A crane lifts a transformer radiator by two of these on its top pipe. A third, under the bottom pipe, is used to turn the radiator upright, and the radiator rests on it when set down.

- Seat: the outside of a level pipe, 88.9 × 5 mm, along its highest or lowest line.
- Shackle: pin 28 mm, ears 60 mm across round the pin. The sling's legs lie in the plane of the pipe.
- Load: 11.1 kN straight up on one alone, with at least twice that before yield; 6.4 kN pressing on the third when it stands on the ground.
- The thin pipe wall must not be dented.
- A drain plug reaches 47 mm below the bottom pipe and must stay off the ground.
- Room: 105 mm from the pipe's surface.
- Outdoors. 3,000 a year.

A flat plate in the plane of the sling takes its pull edgewise, so laser-cut S235 of 10 mm is enough. The eye is 32 for the 28 pin, in a crown of 32 radius. The wall round the eye is thinnest in the crown, at 16 mm. To tear out, the pin must shear two such walls, 32 × 10 mm²: 11.1 kN gives 35 MPa, nearly four times below the 136 MPa at which S235 yields in shear. Beside the eye the flanks leave 58 × 10 mm², pulled at 19 MPa, twelve times below yield.

The pipe wall is the weaker partner. The flanks therefore spread at 45° to a foot 150 mm long, which shares the load along the weld at 74 N/mm. The toes are 8 high, so they do not taper to an edge that would burn away in welding. The pipe wall itself is still to be proved by a load test.

The eye's centre stands 38 mm off the pipe and leaves at least 6 mm under the shackle's ears. The crown reaches 70 mm, within the 105 allowed and 23 beyond the drain plug. Its round top also serves as the foot when the radiator is set down. This foot is only 10 mm wide under a radiator 2.6 m tall and does not keep it from toppling sideways: the top sling must stay taut, or the radiator be braced on both sides, for as long as it stands there.

CAD program (CadQuery, mm):

```python
"""Lifting lug. Stands along the top header's crown, in the plane of the slings; its foot is y = 0."""

from math import cos, radians, sin, tan
import cadquery as cq

LUG_R, LUG_T, LUG_EYE, LUG_RISE, LUG_TOE, LUG_SLOPE = 32, 10, 32, 38, 8, 45
LUG_X, LUG_Y = LUG_R * sin(radians(LUG_SLOPE)), LUG_RISE + LUG_R * cos(radians(LUG_SLOPE))  # where a flank meets the crown
LUG_FOOT = LUG_X + (LUG_Y - LUG_TOE) / tan(radians(LUG_SLOPE))

result = (
    cq.Workplane("XY")
    .moveTo(-LUG_FOOT, 0)
    .lineTo(LUG_FOOT, 0)
    .lineTo(LUG_FOOT, LUG_TOE)
    .lineTo(LUG_X, LUG_Y)
    .threePointArc((0, LUG_RISE + LUG_R), (-LUG_X, LUG_Y))
    .lineTo(-LUG_FOOT, LUG_TOE)
    .close()
    .moveTo(0, LUG_RISE)
    .circle(LUG_EYE / 2)
    .extrude(LUG_T / 2, both=True)
)
```
